- Carries the moving electrode of a spot welding gun, with its current and cooling water.
- Datum: the lower face of the copper electrode holder. Distances run down.
- Holder's socket: taper 1:10, 25.68 across at the face, 18 deep, with a 9 mm water pocket above.
- Electrode shank: 16 across, with a 1:10 taper of 14 mm, which shrinks to 14.6 at its upper end. The taper's lower end sits 130 below the datum.
- A plastic tube, 5 outside, runs through the middle. Water goes down inside it and comes back round it.
- Both joints must hold and seal without threads or rings, and come apart with a knock.
- Force 3.6 kN at each weld, 6 kN at most, pressing both joints home.
- Slimmer toward the panels is better.
- 1,500 a year.

Current, heat and water all pass through this piece, so it is copper, turned from bar and drilled from both ends.

Both joints are 1:10 tapers, which the welding force only drives tighter. The upper one goes 16 mm into the holder and is 0.02 over size at its face. The shoulder below it stays 3 mm clear, so the taper seats and not the shoulder. The lower socket is 16 deep, 2 more than the shank's taper, for the same reason.

A bore of 9 joins them. Round the 5 mm tube it leaves 44 mm² for the returning water.

The body is 32 across for current and stiffness, and steps down to 22 over the last 40 mm, near the panels. There the wall round the socket is 3 mm, the weakest place: 6,000 / 180 = 33 MPa along it, and more round it, as the taper wedges it open. At a friction of 0.15 the shank presses on the socket with 6,000 / (π × 15.3 × 14 × (0.05 + 0.15)) = 45 MPa, and that pulls the wall round with 45 × (22² + 15.3²) / (22² - 15.3²) = 130 MPa. Soft copper yields at about 60, and the joint would then work loose and leak. So the bar must be hardened chromium-zirconium copper, CuCr1Zr, which yields at about 300.

The part in CadQuery (millimetres):

```python
"""Adapter. z runs up, and the brief's datum, the holder's lower face, lies at z = -240."""

import math
import cadquery as cq

TAPER = 0.1  # 1:10, of caps, shanks and adapter
EDGE = 0.5

# a chamfer's leg along a tapered side
slope = math.atan(TAPER / 2)
across, along = EDGE * math.sin(slope), EDGE * math.cos(slope)

outside = [
    (11 - EDGE, -370), (11, -370 + EDGE),
    (11, -330),
    (16 - EDGE, -330), (16, -330 + EDGE),
    (16, -243 - EDGE), (16 - EDGE, -243),
    (13, -243),
    (12.05 + across, -224 - along), (12.05 - EDGE, -224),
]
inside = [
    (7.99 + EDGE, -370), (7.99 - across, -370 + along),
    (7.19, -354),
    (4.5 + EDGE, -354), (4.5, -354 + EDGE),
    (4.5, -224 - EDGE), (4.5 + EDGE, -224),
]

result = (
    cq.Workplane("XZ")
    .polyline(outside + inside[::-1])
    .close()
    .revolve(360, (0, 0), (0, 1))
)
```
